This part closes the gear room of a small servo, holds its output bearing and mounts it to a plate.

Datum: centre of the joint face below, y toward the output, z up; mm.

- Body below: 38.2 x 18.5, 1 mm wall, stepped back 0.45 inside, 0.55 deep. Four 2 mm screws at (±7.4, ±17.25) reach z 6.2.
- Plate under z 3.4: cut-out 39.5 x 19.5; grommet seats 5 mm with 4 mm mouths, pattern 48 x 10.
- Ball bearing 6 x 10 x 2.5 at y 9.85, z 10.5 to 13; 100 N sideways. Its shaft, 5.9 diameter, rises through the roof to the horn. Horn hub from z 15.
- Pins, 1.5 diameter, ending at z 11.1: y -1.15 (70 N sideways) and y -10.15.
- Gears: 14.8 wheel at y -1.15, top z 10, with a 9.6 recess 1.5 deep; 4.8 pinion at y -10.15, top z 10; 16.05 wheel at y 9.85, top z 5.3.
- That wheel's lug, 2.4 wide, 6.6 long, up to z 8, must stop 90 degrees either side of +y, at 0.5 N m.
- Label 13.8 x 9.1 x 0.1.
- 100,000 a year.

The bearing and both pins need a stiff seat, and the screws need a resin that holds a formed thread: PA6-GF30, injection moulded. The mould parts under the tabs, so the walls draft both ways from there.

The roof stays low along its edges and at the output end. A raised platform with a 17.3 mm bulge covers the tall gears and carries the label's recess. A 12.1 mm turret leaves about 1 mm of wall round the bearing, and three gussets brace it against the 100 N.

The long pin's socket reaches down into the gear's recess, and a 0.9 mm cross rib leads its side load into the walls. Two stop ribs hang from the shoulder with their faces 1.2 mm behind the output axis, half the lug's width, which gives 90 degrees each way. Each is tied to the side wall and braced at its inner end.

The tabs are 2.5 mm thick, each with a sloping rib. Thin lips drop into the body's step.

The part in build123d (millimetres):

```python
"""Top case.

The origin is the middle of the servo's underside, 23 mm below the joint face: z here is the brief's z plus 23.
"""

from collections import namedtuple
from math import hypot, isclose, radians, tan
from build123d import *

DRAFT = 0.5
SLOPE = tan(radians(DRAFT))
WALL = 1.0
RIB = 0.9
BLEND = 0.3  # inside corners
LEAD_IN = 0.3
SLIP = 0.05  # gap between faces that only locate
PLAY = 0.15  # gap where nothing may bind
SNUG = 0.02  # on the diameter, round the bearing
FLOAT = 0.1  # under and over each gear
STACK_GAP = 0.5  # between faces of gears on different axes; half of it is left when they float toward each other
LENGTH, WIDTH, HEIGHT = 38.3, 18.6, 35
CORNER_R = 1.3
Z_SEAM = 23
Z_SHOULDER = 32.5
Z_TURRET = 37
SHOULDER_R = 0.5
LIP_T, LIP_H = 0.4, 0.5
SCREW_INSET = 1.9
SCREW_X, SCREW_Y = WIDTH / 2 - SCREW_INSET, LENGTH / 2 - SCREW_INSET
POST_R = 2.1
Z_TAB, TAB_T, TAB_SPAN, TAB_W, TAB_R = 26.4, 2.5, 54.7, 18.3, 1.0
MOUNT_X, MOUNT_Y, SEAT_D, MOUTH_W = 10, 48, 5, 4
TAB_RIB_T, TAB_RIB_ROOT, TAB_RIB_TIP = 1.4, 2.7, 1.3
TAB_FILLET, TAB_EDGE = 0.5, 0.2
SEAM_GROW = (Z_SEAM - Z_TAB) * SLOPE
PLATFORM_W, BULGE_D, PLATFORM_EDGE = 15.3, 17.3, 0.25
Y_RAMP_FOOT, Y_RAMP_TOP = -18.1, -13.7
LABEL_W, LABEL_L, LABEL_R, LABEL_T, Y_LABEL = 13.8, 9.1, 1.2, 0.1, -8.6
LABEL_MARGIN = 0.15
TURRET_D, TURRET_EDGE = 12.1, 0.5
GUSSET_T, GUSSET_REACH, GUSSET_TOE, GUSSETS = 1.2, 8.4, 0.6, 3
Stage = namedtuple("Stage", "module centres teeth shifts tips thinning root_room")
MOTOR_MESH = Stage(0.3, 9, (9, 51), (0.5, -0.5), (3.55, 15.55), (0.03, 0.25), (0.35, 0.35))
OUTPUT_MESH = Stage(0.6, 11, (11, 25), (0.4, -0.045), (8.2, 16.05), (0.03, 0.03), (0.25, 0.2))
OUTPUT_INSET = 9.3
Y_OUTPUT = LENGTH / 2 - OUTPUT_INSET
Y_MIDDLE = Y_OUTPUT - OUTPUT_MESH.centres
Y_MOTOR = Y_MIDDLE - MOTOR_MESH.centres
BOARD_T = 0.8
Z_BOARD = 2.3
MOTOR_L = 16
MOTOR_GAP = 0.1  # between the board and the motor, in the body below
Z_BOARD_TOP = Z_BOARD + BOARD_T
Z_MOTOR = Z_BOARD_TOP + MOTOR_GAP + MOTOR_L  # the motor's face, and the deck's underside
DECK_T = 1.0
Z_DECK = Z_MOTOR + DECK_T
PIN_D = 1.5
PIN_BOSS_D = 3.6
PIN_LEAD_IN = 0.2
Z_PIN_TOP = 34.1
FIRST_FACE, SECOND_FACE, THIRD_FACE, OUTPUT_FACE = 1.0, 1.7, 4.2, 4.1
Z_FIRST = Z_DECK + 0.3
Z_SECOND = Z_FIRST + FIRST_FACE + STACK_GAP
Z_THIRD = Z_SECOND + SECOND_FACE + STACK_GAP
THIRD_PINION_H = OUTPUT_FACE + STACK_GAP
Z_TRAIN_TOP = Z_THIRD + THIRD_PINION_H + THIRD_FACE
THIRD_DISH_D, THIRD_DISH_DEPTH = 9.6, 1.5
Z_OUTPUT = Z_THIRD
LUG_W = 2.4
STOP_T = 1.2
STOP_BRACE = 3.5
LUG_H = Z_SHOULDER - WALL - Z_OUTPUT - OUTPUT_FACE - STACK_GAP  # of the lug on the wheel, and of the stops under the shoulder
BEARING_BORE, BEARING_D, BEARING_W, Z_BEARING = 6, 10, 2.5, Z_TRAIN_TOP + STACK_GAP  # MR106, open
BEARING_OUTER_BORE = 8.6
CASE_SCREW = (2, 28, 0.6, 3.7, 1.1)
PILOT = 0.85  # of the screw's diameter, in filled resins
UP = (Align.CENTER, Align.CENTER, Align.MIN)
CORNERS = [(i * SCREW_X, j * SCREW_Y) for i in (-1, 1) for j in (-1, 1)]


def level(z):
    return Plane.XY.offset(z)


def rim(shape, z):
    """The edges of a shape that lie flat at height z."""
    return shape.edges().filter_by(Plane.XY).filter_by_position(Axis.Z, z - 0.001, z + 0.001)


def sides(shape):
    return shape.faces().filter_by(Plane.XY, reverse=True)


def outline(z, grow):
    """The case's outline at height z, grown all round."""
    with BuildSketch(level(z)) as sketch:
        RectangleRounded(WIDTH + 2 * grow, LENGTH + 2 * grow, CORNER_R + grow)
    return sketch.sketch


def room(mouth, floor, grow):
    """The drafted space inside the walls and between the four screw posts, from its mouth to its floor."""
    with BuildPart() as pocket:
        with BuildSketch(level(mouth)) as plan:
            Rectangle(WIDTH + 2 * (grow - WALL), LENGTH + 2 * (grow - WALL))
            with Locations(*CORNERS):
                Circle(POST_R, mode=Mode.SUBTRACT)
            fillet(plan.vertices(), 2 * BLEND)
        extrude(amount=floor - mouth)
        draft(sides(pocket), level(mouth), DRAFT if floor > mouth else -DRAFT)
        fillet(rim(pocket, floor), BLEND)
    return pocket.part


def lips(z, grow, thickness, short):
    """Four strips inside a rectangle that is grown from the case's outline; they end short of the screw posts."""
    with BuildSketch(level(z)) as sketch:
        with GridLocations(WIDTH + 2 * grow - thickness, 0, 2, 1):
            Rectangle(thickness, 2 * (SCREW_Y - POST_R - short))
        with GridLocations(0, LENGTH + 2 * grow - thickness, 1, 2):
            Rectangle(2 * (SCREW_X - POST_R - short), thickness)
    return sketch.sketch


def platform(z, inset):
    """The label platform's outline at height z, with the bulge that houses the third gear."""
    with BuildSketch(level(z)) as sketch:
        with Locations((0, Y_MIDDLE)):
            Circle(BULGE_D / 2 - inset)
            Rectangle(PLATFORM_W - 2 * inset, Y_MIDDLE - Y_RAMP_FOOT - inset, align=(Align.CENTER, Align.MAX))
    return sketch.sketch


def over_ramp(inset):
    """Seen from the side: what lies above the platform's sloping end."""
    run, rise = Y_RAMP_TOP - Y_RAMP_FOOT, HEIGHT - Z_SHOULDER
    foot = Y_RAMP_FOOT + inset * hypot(run, rise) / rise
    with BuildSketch(Plane.YZ) as sketch:
        Polygon((foot - 2 * run, Z_SHOULDER - 2 * rise), (foot + 2 * run, Z_SHOULDER + 2 * rise),
                (foot - 2 * run, Z_SHOULDER + 2 * rise), align=None)
    return sketch.sketch


z_tab_top, z_ceiling, z_roof = Z_TAB + TAB_T, Z_SHOULDER - WALL, HEIGHT - WALL
z_seat, seat_r = Z_BEARING + BEARING_W + FLOAT, (BEARING_D + SNUG) / 2

with BuildPart() as raised:  # label platform
    extrude(platform(Z_SHOULDER, 0), HEIGHT - Z_SHOULDER, taper=DRAFT)
    extrude(over_ramp(0), WIDTH, both=True, mode=Mode.SUBTRACT)
    ramp_sides = [edge for edge in raised.edges() if edge.bounding_box().size.Y > 1 and edge.bounding_box().size.Z > 1]
    fillet(rim(raised, HEIGHT) + ramp_sides, PLATFORM_EDGE)

with BuildPart() as collar:  # the blend from the platform up into the turret
    with BuildSketch(Plane.YZ):
        with Locations((Y_OUTPUT + TURRET_D / 2 - SLIP, HEIGHT)):
            Rectangle(2 * BLEND, 2 * BLEND)
            with Locations((BLEND, BLEND)):
                Circle(BLEND, mode=Mode.SUBTRACT)
    revolve(axis=Axis((0, Y_OUTPUT, 0), (0, 0, 1)))
    extrude(platform(Z_SHOULDER, PLATFORM_EDGE + SLIP), Z_TURRET - Z_SHOULDER, taper=DRAFT, mode=Mode.INTERSECT)

with BuildPart() as loft_room:  # the space under the platform
    extrude(platform(z_ceiling, WALL), z_roof - z_ceiling, taper=DRAFT)
    extrude(over_ramp(WALL), WIDTH, both=True, mode=Mode.SUBTRACT)
    with Locations(*[(x, y, z_ceiling) for x, y in CORNERS]):
        Cone(POST_R + BLEND + 0.1, POST_R + BLEND + 0.2, z_roof - z_ceiling, align=UP, mode=Mode.SUBTRACT)

with BuildPart() as tabs:  # with open seats for rubber grommets
    with BuildSketch(level(Z_TAB)) as plan:
        RectangleRounded(TAB_W, TAB_SPAN, TAB_R)
        with GridLocations(MOUNT_X, MOUNT_Y, 2, 2):
            Circle(SEAT_D / 2, mode=Mode.SUBTRACT)
        with GridLocations(MOUNT_X, MOUNT_Y + SEAT_D, 2, 2):
            Rectangle(MOUTH_W, SEAT_D, mode=Mode.SUBTRACT)
        mouths = [v for v in plan.vertices() if isclose(abs(abs(v.X) - MOUNT_X / 2), MOUTH_W / 2, abs_tol=0.001)]
        fillet(mouths, BLEND)
    extrude(amount=TAB_T)
    draft(sides(tabs), level(Z_TAB), 2 * DRAFT)
    fillet(rim(tabs, z_tab_top), TAB_EDGE)

with BuildPart() as tab_rib:
    with BuildSketch(level(z_tab_top)):
        with Locations((0, LENGTH / 2 - WALL / 2)):
            Rectangle(TAB_RIB_T, (TAB_SPAN - LENGTH + WALL) / 2 - TAB_EDGE - 0.1, align=(Align.CENTER, Align.MIN))
    extrude(amount=TAB_RIB_ROOT, taper=2 * DRAFT)
    with BuildSketch(Plane.YZ):
        Polygon((LENGTH / 2, z_tab_top + TAB_RIB_ROOT), (TAB_SPAN / 2, z_tab_top + TAB_RIB_TIP),
                (TAB_SPAN / 2, z_tab_top + TAB_RIB_ROOT), align=None)
    extrude(amount=TAB_RIB_T, both=True, mode=Mode.SUBTRACT)
    fillet(tab_rib.edges().filter_by_position(Axis.Z, z_tab_top + 0.1, HEIGHT).filter_by_position(Axis.Y, LENGTH / 2 + 1, TAB_SPAN), TAB_EDGE)

with BuildPart() as gusset:
    with BuildSketch(level(Z_SHOULDER)):
        Rectangle(GUSSET_REACH, GUSSET_T, align=(Align.MIN, Align.CENTER))
    extrude(amount=Z_TURRET - TURRET_EDGE - Z_SHOULDER, taper=2 * DRAFT)
    with BuildSketch(Plane.XZ):
        Polygon((GUSSET_REACH, Z_SHOULDER + GUSSET_TOE), (GUSSET_REACH, Z_TURRET), (TURRET_D / 2 - TURRET_EDGE, Z_TURRET), align=None)
    extrude(amount=GUSSET_T, both=True, mode=Mode.SUBTRACT)

with BuildPart() as part:
    # Walls, drafted both ways from the tabs' underside
    extrude(outline(Z_TAB, 0), Z_SHOULDER - Z_TAB, taper=DRAFT)
    extrude(outline(Z_TAB, 0), Z_SEAM - Z_TAB, taper=DRAFT)
    fillet(rim(part, Z_SHOULDER), SHOULDER_R)

    # Tabs, blended into the end walls, each with its rib
    add(tabs.part)
    for end in (-1, 1):
        with BuildSketch(Plane.YZ):
            with Locations((end * (LENGTH / 2 - 0.1), z_tab_top)):
                Rectangle(2 * TAB_FILLET, 2 * TAB_FILLET)
                with Locations((end * TAB_FILLET, TAB_FILLET)):
                    Circle(TAB_FILLET, mode=Mode.SUBTRACT)
        extrude(amount=WIDTH / 2 - CORNER_R, both=True)
    with PolarLocations(0, 2):
        add(tab_rib.part)

    # Platform with its label recess, and the gusseted turret
    with BuildSketch(level(Z_SHOULDER)):
        with Locations((0, Y_OUTPUT)):
            Circle(TURRET_D / 2)
    extrude(amount=Z_TURRET - Z_SHOULDER, taper=DRAFT)
    fillet(rim(part, Z_TURRET), TURRET_EDGE)
    fillet(rim(part, Z_SHOULDER).filter_by(GeomType.CIRCLE).sort_by(SortBy.RADIUS)[-1], BLEND)
    add([raised.part, collar.part])
    with Locations((0, Y_OUTPUT)), PolarLocations(0, GUSSETS, start_angle=-90):
        add(gusset.part)
    with BuildSketch(level(HEIGHT)):
        with Locations((0, Y_LABEL)):
            RectangleRounded(LABEL_W + 2 * LABEL_MARGIN, LABEL_L + 2 * LABEL_MARGIN, LABEL_R + LABEL_MARGIN)
    extrude(amount=-LABEL_T - SLIP, mode=Mode.SUBTRACT)

    # Gear room and bearing seat
    add(room(Z_SEAM, z_ceiling, SEAM_GROW), mode=Mode.SUBTRACT)
    add(loft_room.part, mode=Mode.SUBTRACT)
    with BuildSketch(Plane.YZ):
        with Locations((Y_OUTPUT, 0)):
            Polygon((0, z_ceiling), (seat_r + SLIP, z_ceiling), (seat_r, Z_BEARING), (seat_r, z_seat),
                    (BEARING_OUTER_BORE / 2, z_seat), (BEARING_OUTER_BORE / 2, z_seat + 0.1),
                    (BEARING_BORE / 2 + 0.2, z_seat + 0.1), (BEARING_BORE / 2 + 0.2, Z_TURRET), (0, Z_TURRET), align=None)
    revolve(axis=Axis((0, Y_OUTPUT, 0), (0, 0, 1)), mode=Mode.SUBTRACT)

    # Sockets for the gear pins; a cross rib, deeper in the third gear's dish, leads the long pin's side load into the walls
    z_dish = Z_TRAIN_TOP - THIRD_DISH_DEPTH
    for length, z in ((BULGE_D - WALL, Z_TRAIN_TOP), (THIRD_DISH_D - 2 * STACK_GAP, z_dish)):
        with BuildSketch(level(z + STACK_GAP)):
            with Locations((0, Y_MIDDLE)):
                Rectangle(length, RIB)
        extrude(amount=z_roof - z - STACK_GAP, taper=-2 * DRAFT)
    for y, z in ((Y_MIDDLE, z_dish + FLOAT), (Y_MOTOR, Z_TRAIN_TOP + FLOAT)):
        with BuildSketch(level(z_roof)):
            with Locations((0, y)):
                Circle(PIN_BOSS_D / 2)
        extrude(amount=z - z_roof, taper=2 * DRAFT)
        with Locations((0, y, z)):
            Cylinder(PIN_D / 2, Z_PIN_TOP + FLOAT - z, align=UP, mode=Mode.SUBTRACT)
            Cone(PIN_D / 2 + PIN_LEAD_IN, PIN_D / 2, PIN_LEAD_IN, align=UP, mode=Mode.SUBTRACT)

    # Stops for the output gear's lug, each tied to the wall and braced at its inner end
    with BuildSketch(level(z_ceiling)):
        with Locations((0, Y_OUTPUT - LUG_W / 2)):
            between, behind = BEARING_D + 2 * PLAY, (Align.CENTER, Align.MAX)
            Rectangle(WIDTH - WALL, STOP_T, align=behind)
            Rectangle(between + 2 * STOP_T, STOP_BRACE, align=behind)
            Rectangle(between, STOP_BRACE, align=behind, mode=Mode.SUBTRACT)
    extrude(amount=-LUG_H)

    # Locating lips and pilot holes
    extrude(lips(Z_SEAM, SEAM_GROW - WALL + LIP_T, LIP_T, 0.5), -LIP_H)
    with Locations(*[(x, y, Z_SEAM) for x, y in CORNERS]):
        mouth_r, depth = PILOT * CASE_SCREW[0] / 2 + 0.03, z_ceiling - Z_SEAM
        Cone(mouth_r, mouth_r - depth * SLOPE, depth, align=UP, mode=Mode.SUBTRACT)
        Cone(CASE_SCREW[0] / 2 + SLIP, PILOT * CASE_SCREW[0] / 2, LEAD_IN, align=UP, mode=Mode.SUBTRACT)

result = part.part
```
